A nut is wanted that clamps the nozzle under a glue valve. The joint between valve and nozzle is zero, up is positive.

The valve's end has an M14 x 1 male thread from 0 to +7. Above it, at +9, is a shoulder 28 mm across, with two flats 24 mm apart. The nozzle has a flange 12 mm in diameter from 0 to −3 and a 9 mm stem below that. A second, smaller nut on the stem begins at −6.5 and must stay free to turn.

Glue at 0.6 MPa pushes the nozzle down with up to 68 N. The nut touches no glue in normal use, but drips and solvent reach it. It comes off for cleaning. It rides on a moving head, so keep it light. Yearly need: 300.

With only 68 N to hold and no contact with the glue flow, 6061 aluminium is enough. The nut is turned and tapped from bar and anodised black against solvent.

Its floor lies at −3, under the nozzle's flange, and is 3 mm thick. It ends at −6, half a millimetre above the smaller nut. The 9.5 mm hole clears the stem and leaves a ledge 1.25 mm wide under the flange: 68 N over 42 mm² is 1.6 MPa.

The top edge is at +8, 1 mm below the valve's shoulder. If it reached the shoulder first, the nut would feel tight with the nozzle still loose.

The thread stops 1.7 mm above the floor and continues as a 13 mm bore, which takes the 12 mm flange. The outside is 26 mm, between the shoulder's 28 mm and the 24 mm across its flats, with a bevel at the lower edge. It is plain round and tightened by hand; whether that seals the joint is to be tested.

The model, in CadQuery:

```python
"""Nozzle nut. Here the joint between valve and nozzle lies at z = -23, not at zero; up is positive."""

import cadquery as cq

G_EIGHTH = 9.73
PITCH = {3: 0.5, 4: 0.7, 5: 0.8, 6: 1, 9: 0.75, G_EIGHTH: 0.907, 14: 1, 15: 1.5, 20: 1, 52: 1.5, 55: 1.5}
CORE = {size: round(size - pitch, 1) for size, pitch in PITCH.items()}
SEAT_THREAD = 14
SEAT_END = -23
NUT_D = 26
NUT_Z = (-29, -15)
NOZZLE_D = 9
NOZZLE_FLANGE = (12, 3)


def lathe(corners):
    """Revolves (diameter, z) corners about z."""
    profile = cq.Workplane("XZ").polyline([(d / 2, z) for d, z in corners]).close()
    return profile.revolve(360, (0, 0), (0, 1))


(low, top), floor = NUT_Z, SEAT_END - NOZZLE_FLANGE[1]
nut = lathe([(NOZZLE_D + 0.5, low), (NUT_D - 3, low), (NUT_D, low + 1.5), (NUT_D, top - 0.5), (NUT_D - 1, top), (SEAT_THREAD, top), (SEAT_THREAD, floor + 1.7),
             (CORE[SEAT_THREAD], floor + 1.7), (CORE[SEAT_THREAD], floor), (NOZZLE_D + 0.5, floor)])

result = nut
```
